- Body of a three-jaw air gripper, 6 bar, opening and closing in every press cycle.
- Datum: rear face, on the axis.
- Piston: 36 mm, 14 mm long, 8 mm stroke. Its front 3 mm is reduced to 27 mm and its rear 3.3 mm to 16 mm, with a ring magnet there, 25 mm outside and 3 mm thick. Its forward stroke opens the jaws. A rear cover enters the bore by 6 mm and is the rear stop.
- Steel stem: 13.95 mm, with its own O-ring, leaves at the front and must run true to the jaw guide.
- Jaw guide: bolts to the front face, 42 mm from the datum; centring recess 30 mm, 2.2 mm deep.
- Three M4 bolts pass through on a 44 mm circle, at 90, 210 and 330 degrees, seen from the front with the air fittings' side at 270.
- Three M3 cover screws at the rear, on a 44 mm circle, at 60, 180 and 300 degrees; six at the front, on a 48 mm circle, 35 degrees to either side of the jaws at 30, 150 and 270; each reaches 4 mm in.
- Two M5 air fittings and a reed switch, 30 x 7 mm, with its M3 screw 16 mm from the reed, all on one side. The switch reports the jaws open.
- 24 a year.

The stem must run true to both piston and jaw guide, so the 36 mm bore and the 14 mm stem bore are cut in one chucking. The front face and its pilot lie at the other end, so they are turned afterwards with the barrel on a mandrel in these bores. 6061-T6 is turned to 56 mm outside and hard anodised in its bores, because a seal and a steel stem slide there.

The bore is 28 mm deep: 6 mm of cover, 14 mm of piston and 8 mm of stroke. The front wall, with a 2 mm pilot of 29.95 mm for the jaw guide, gives the stem 15 mm of bearing.

The M4 bolts pass through the wall and leave 1.75 mm to the bore. At 6 bar that sees 0.6 x 18 / 1.75 = 6 MPa.

A flat, 25 mm from the axis, takes fittings and switch. The ports lie at 7.5 and 26.5 mm, where the piston's reduced ends leave room for air even at its stops. The switch screw at 35 mm puts the reed at 19 mm, close to the magnet when the jaws are open.

The model, in CadQuery:

```python
"""Gripper barrel."""

import math
import cadquery as cq

BOTH = (-1, 1)  # either side of a jaw
PITCH = {3: 0.5, 5: 0.8}
TAP_DRILL = {3: 2.5, 5: 4.2}
CLEARANCE = {4: 4.5}
DRILL_POINT = 0.3  # length of a 118 degree point over its diameter
LEAD_IN = 0.5
PORT_DEPTH = {5: 5}
GRIP_D, GRIP_L, GRIP_BORE, GRIP_BORE_L, GRIP_FLAT, GRIP_PORTS, GRIP_PORT_X, GRIP_SWITCH = 56, 42, 36, 28, 25, (7.5, 26.5), -5, (7, 35)
GRIP_PILOT_D, GRIP_PILOT_L, GRIP_PCD, GRIP_COVER_PCD, GRIP_COVER_ANGLE = 30, 2, 44, 48, 35
STEM_D = 14
JAW_ANGLES = (30, 150, 270)
BOLT_ANGLES = (90, 210, 330)
REAR_ANGLES = (60, 180, 300)


def polar(r, angle):
    return r * math.cos(math.radians(angle)), r * math.sin(math.radians(angle))


def tapped(places, d, depth, drilled=None):
    """Tapped holes down from the workplane at each of its points."""
    core, drilled = TAP_DRILL[d], drilled or depth + 3 * PITCH[d]
    hole = (
        cq.Workplane("XZ")
        .polyline([
            (0, 0),
            (d / 2, 0),
            (d / 2, -depth),
            (core / 2, -depth),
            (core / 2, -drilled),
            (0, -drilled - DRILL_POINT * core),
        ])
        .close()
        .revolve(360, (0, 0, 0), (0, 1, 0))
        .val()
    )
    return places.eachpoint(lambda loc: hole.moved(loc), True)


BOLT_SPOTS = [polar(GRIP_PCD / 2, a) for a in BOLT_ANGLES]
REAR_SPOTS = [polar(GRIP_PCD / 2, a) for a in REAR_ANGLES]
FRONT_SPOTS = [polar(GRIP_COVER_PCD / 2, a + s * GRIP_COVER_ANGLE) for a in JAW_ANGLES for s in BOTH]

bore_r, outer_r, stem_r = GRIP_BORE / 2, GRIP_D / 2, STEM_D / 2
pilot_r = (GRIP_PILOT_D - 0.05) / 2
top = GRIP_L + GRIP_PILOT_L
GRIPPER_BARREL = [
    (bore_r, 1),
    (bore_r + 1, 0),
    (outer_r - LEAD_IN, 0),
    (outer_r, LEAD_IN),
    (outer_r, GRIP_L),
    (pilot_r, GRIP_L),
    (pilot_r, top - 0.3),
    (pilot_r - 0.3, top),
    (stem_r + 1, top),
    (stem_r, top - 1),
    (stem_r, GRIP_BORE_L),
    (bore_r, GRIP_BORE_L),
]

front = cq.Workplane("XY", origin=(0, 0, GRIP_L))
rear = cq.Workplane(cq.Plane(origin=(0, 0, 0), xDir=(1, 0, 0), normal=(0, 0, -1)))
flat = cq.Workplane("XZ", origin=(0, -GRIP_FLAT, 0))
ports = [(GRIP_PORT_X, z) for z in GRIP_PORTS]

barrel = (
    cq.Workplane("XZ")
    .polyline(GRIPPER_BARREL)
    .close()
    .revolve(360, (0, 0, 0), (0, 1, 0))
    .cut(
        cq.Workplane("XY")
        .box(GRIP_D, GRIP_D, GRIP_L, centered=(True, False, False))
        .translate((0, -GRIP_FLAT - GRIP_D, 0))
    )
    .cut(front.pushPoints(BOLT_SPOTS).circle(CLEARANCE[4] / 2).extrude(-GRIP_L))
    .cut(tapped(front.pushPoints(FRONT_SPOTS), 3, 5))
    .cut(tapped(rear.pushPoints([(x, -y) for x, y in REAR_SPOTS]), 3, 5))
    .cut(tapped(flat.pushPoints(ports), 5, PORT_DEPTH[5] - 0.5, 6))
    .cut(flat.pushPoints(ports).circle(2.5 / 2).extrude(-12))
    .cut(tapped(flat.pushPoints([GRIP_SWITCH]), 3, 5))
)

result = barrel
```
